- Left wall of an electronics box on a motion platform, and the part that holds floor, lid, front and rear together.
- Datum: middle of its outer face; y toward the rear, z up, depth d inward.
- Floor at z = -42, M4 at d = 8.5, y = -132 and 118. Lid at z = 42, M4 at d = 8.5, y = -154 and 125.
- Front and rear panels at y = ±168, M4 at d = 11.5, z = ±33.5. All these screws come from outside.
- Inside: a blower on M3 screws at y = -126 and -90, z = -4 and 30; cable-tie mounts, M3, at (-154, 5) and (99, 30); an M4 earth screw at (-44, 30).
- Drive boards reach to d = 15 from y = -79 to 128. They are let down from above once this wall stands, and have 8.5 mm free on their far side.
- A cover's leg is screwed on from outside with M4 at (142, 5). Its inner face stands 7 mm outside this wall.
- Warm air must leave through this wall. IP20.
- 180 a year.

Every neighbour is screwed on from outside, so the wall needs threads on all four edges. I fold it into a shallow pan from 2 mm DC01 and put self-clinching M4 nuts into the flanges.

The floor and lid flanges are 15.5 mm wide. At d = 8.5 a 7.9 mm nut body just clears the bend, which ends at 4 mm. On the other side 7 mm is left from the nut's centre to the free edge, and a self-clinching M4 nut needs 6.9 mm, or the edge bulges and the nut holds less. Flanges of 14.5 mm would stop short of the drive boards, but leave the nuts only 6 mm, which is 0.9 mm too little. At 15.5 mm the lid flange overlaps the boards by 0.5 mm, so each board is let down 1 mm nearer the box's middle and slid back under the flange on to its standoffs. The end flanges are 20 mm wide, with 3 mm ears that reach toward the corners.

Air leaves through 39 holes of 6 mm on an 11 mm pitch, about 1100 mm² in all and far too small for a finger. The cover's leg gets a clinched standoff, and the blower, tie mounts and earth screw have plain holes.

The blank is laser-cut and the long flanges are folded first. The nut holes are drilled afterwards, because those for floor and lid start only 1.8 mm from the bend and would not stay round.

The model, in FreeCAD:

```python
"""Left box side."""

import math
import FreeCAD as App
import Part
from FreeCAD import Vector

CLEAR = {3: 3.4, 4: 4.5}  # clearance holes
SHEET = 2
BOX_X, BOX_Y, BOX_Z = 143, (-486, -150), (96, 180)  # over the side walls
BOX_MID_Z = sum(BOX_Z) / 2
BOX_FLANGE, BOX_END_FLANGE, END_FLANGE_EAR = 15.5, 20, 3  # the first leaves 7 mm from a clinch nut's centre to the free edge
PANEL_SCREW_X, PANEL_SCREW_Z = (8, 131.5), (104.5, 171.5)
EDGE_X = BOX_X - 8.5  # line of the screws in floor and lid
FLOOR_SCREW_Y, LID_SCREW_Y, COVER_SCREW_Y = (-450, -200), -472, (-193, -99)
WALL_UNIT_SCREWS = tuple((y, z) for y in (-444, -408) for z in (134, 168))
EARTH_AT, TIE_MOUNTS = (-362, 168), ((-472, 143), (-219, 168))
VENT_AT, VENT_PITCH, VENT_D = (-266, 138), 11, 6
COVER_X = 152
COVER_LEG_SCREW = (-176, 143)
SIDE_STANDOFF = (7.1, COVER_X - BOX_X)  # self-clinching, M4
X = Vector(1, 0, 0)
Y = Vector(0, 1, 0)
Z = Vector(0, 0, 1)


def sin(degrees):
    return math.sin(math.radians(degrees))


def tan(degrees):
    return math.tan(math.radians(degrees))


def symmetric(*corners):
    """A whole outline from its upper half."""
    return [*corners, *[(x, -y, *r) for x, y, *r in reversed(corners)]]


def honeycomb(pitch, rings):
    steps = range(-rings, rings + 1)
    return [(pitch * (i + j / 2), pitch * sin(60) * j) for i in steps for j in steps if abs(i + j) <= rings]


def outline(*corners):
    """A polygon through (x, y) corners; (x, y, r) rounds that corner."""
    points = [Vector(c[0], c[1], 0) for c in corners]
    ends = []
    for k, (p, c) in enumerate(zip(points, corners)):
        if len(c) == 2:
            ends.append((p, None, p))
            continue
        back = (points[k - 1] - p).normalize()
        on = (points[(k + 1) % len(points)] - p).normalize()
        r, half = c[2], math.degrees(back.getAngle(on)) / 2
        middle = p + (back + on).normalize() * (r / sin(half) - r)
        ends.append((p + back * (r / tan(half)), middle, p + on * (r / tan(half))))
    edges = []
    for before, (start, middle, end) in zip([ends[-1], *ends], ends):
        if (start - before[2]).Length > 1e-6:
            edges.append(Part.LineSegment(before[2], start).toShape())
        if middle is not None:
            edges.append(Part.Arc(start, middle, end).toShape())
    return Part.Face(Part.Wire(edges))


def bend(length, thickness, radius):
    """A quarter bend along y, from the sheet's edge at z = 0 towards +z and +x."""
    a, b = Vector(0, -length / 2, 0), Vector(0, length / 2, 0)
    up = X * thickness
    section = Part.Face(Part.makePolygon([a, b, b + up, a + up, a]))
    return section.revolve(Vector(thickness + radius, 0, 0), Y, 90)


BOX_MID_Y = sum(BOX_Y) / 2
REAR_SCREWS = tuple((x, z) for x in PANEL_SCREW_X[1:] for z in PANEL_SCREW_Z)
CLINCH_NUT = {3: (6.3, 1.5, 4.2), 4: (7.9, 2, 5.4)}  # body, height, hole in the sheet


def make_left_box_side():
    """A shallow pan; its outer face is x = 0."""
    edge = 2 * SHEET
    length_y = BOX_Y[1] - BOX_Y[0] - 2 * edge
    length_z = BOX_Z[1] - BOX_Z[0] - 2 * edge

    wall = Part.makeBox(SHEET, length_y, length_z, Vector(0, -length_y / 2, -length_z / 2))
    vents = [(VENT_AT[0] + y, VENT_AT[1] + z) for y, z in honeycomb(VENT_PITCH, 4) if abs(z) < 2 * VENT_PITCH]
    holes = [(vents, VENT_D),
             ([*WALL_UNIT_SCREWS, *TIE_MOUNTS], CLEAR[3]),
             ([EARTH_AT], CLEAR[4]),
             ([COVER_LEG_SCREW], SIDE_STANDOFF[0])]
    wall = wall.cut([Part.makeCylinder(d / 2, SHEET, Vector(0, y - BOX_MID_Y, z - BOX_MID_Z), X)
                     for points, d in holes for y, z in points])

    # turn about x, distance of the bend from the middle, length, width, ear, screws
    flanges = [(180, length_z / 2, length_y - 2, BOX_FLANGE, 0, [(EDGE_X, y, 0) for y in FLOOR_SCREW_Y]),
               (0, length_z / 2, length_y - 2, BOX_FLANGE, 0, [(EDGE_X, y, 0) for y in (LID_SCREW_Y, COVER_SCREW_Y[0])]),
               (-90, length_y / 2, length_z - 1, BOX_END_FLANGE, END_FLANGE_EAR, [(x, 0, z) for x, z in REAR_SCREWS]),
               (90, length_y / 2, length_z - 1, BOX_END_FLANGE, END_FLANGE_EAR, [(x, 0, z) for x, z in REAR_SCREWS])]
    parts = []
    for turn, distance, length, width, ear, screws in flanges:
        rotation = App.Rotation(X, turn)
        place = App.Placement(rotation.multVec(Z * distance), rotation)
        half = [(edge, length / 2), *([(edge + ear, length / 2 + ear, 1)] if ear else []), (width, length / 2 + ear, 1)]
        flange = outline(*symmetric(*half)).extrude(Z * SHEET)
        flange.translate(Z * SHEET)
        for x, y, z in screws:
            spot = place.inverse().multVec(Vector(BOX_X - x, y - BOX_MID_Y, z - BOX_MID_Z))
            flange = flange.cut(Part.makeCylinder(CLINCH_NUT[4][2] / 2, SHEET, Vector(spot.x, spot.y, SHEET)))
        for part in (bend(length, SHEET, SHEET), flange):
            parts.append(part.transformed(place.toMatrix()))
    return wall.multiFuse(parts).removeSplitter()


result = make_left_box_side()
Part.show(result)
```
